Needed: one support a year that holds a pill-bottle cup above the wiring of a small indoor rover.

- Datum: z 0 at the top of the rover's floor panel, on the support's own axis.
- Below, the floor has a round socket, 15.4 mm across and 3 mm deep, with 6 mm of plywood left under it. A 3x25 countersunk wood screw comes up through the middle.
- Above, the cup has a round socket, 15.5 mm across and 5 mm deep. The socket's end lies at z 81.5.
- The cup is pressed with up to 10 N, at worst 48 mm off the axis.
- Wires pass close by, so there is no room for stays or a wider foot.
- Dry rooms.

Both sockets are round and about 15 mm across, so a stock 15 mm beech dowel fits with 0.4 to 0.5 mm of play for glue. It is sawn to length: 3 mm in the floor plus 81.5 mm above it gives 84.5 mm.

Strength is no issue. A 10 N press at 48 mm bends it with 480 N mm; over a section modulus of 331 mm³ that is 1.5 MPa.

The screw enters end grain, which holds poorly, so I use its whole length: 19 mm goes into the dowel. A 2 mm pilot, 19.5 mm deep, guides it and keeps the foot from splitting. The tilting load pulls the screw with up to 480 / 7.5 = 64 N, and the glued socket helps to hold the foot.

The part in build123d (millimetres):

```python
"""Cup post. Its lower end lies on z = 0, 3 mm below the brief's datum; DECK and CUP_TOP are heights above the ground."""

from build123d import *

PLY = 9
WHEEL_D, SLEEVE_D = 65, 38
AXLE_Z = WHEEL_D / 2
DECK = AXLE_Z - SLEEVE_D / 2  # top of the floor: the motors lie on it
WOOD_3 = (3.2, 6.2, 2.0)
WALL_SCREW_L = 20
RAIL_SCREW_L = 25
PILOT_SPARE = 0.5
POST_D, POST_SINK = 15, 3
CUP_TOP = 114
CUP_BOWL_H = 17
CUP_BOSS_H = 7
CUP_SOCKET_H = 5
CUP_H = CUP_BOWL_H + CUP_BOSS_H
POST_L = CUP_TOP - CUP_H + CUP_SOCKET_H - DECK + POST_SINK
WALL_PILOT_L, RAIL_PILOT_L = (length - PLY + PILOT_SPARE for length in (WALL_SCREW_L, RAIL_SCREW_L))
POST_PILOT_L = RAIL_PILOT_L + POST_SINK
ON = (Align.CENTER, Align.CENTER, Align.MIN)
UP = (0, 0, 1)
DOWN = (0, 0, -1)
LEFT = (1, 0, 0)
RIGHT = (-1, 0, 0)
BACK = (0, 1, 0)


def at(x, y, z, up=UP, along=None):
    """A place whose z axis points `up` and whose x axis points `along`."""
    return Location(Plane((x, y, z), x_dir=along or (BACK if up in (LEFT, RIGHT) else LEFT), z_dir=up))


with BuildPart() as post:
    Cylinder(POST_D / 2, POST_L, align=ON)
    with Locations(at(0, 0, 0, DOWN)):
        Hole(WOOD_3[2] / 2, POST_PILOT_L)

result = post.part
```
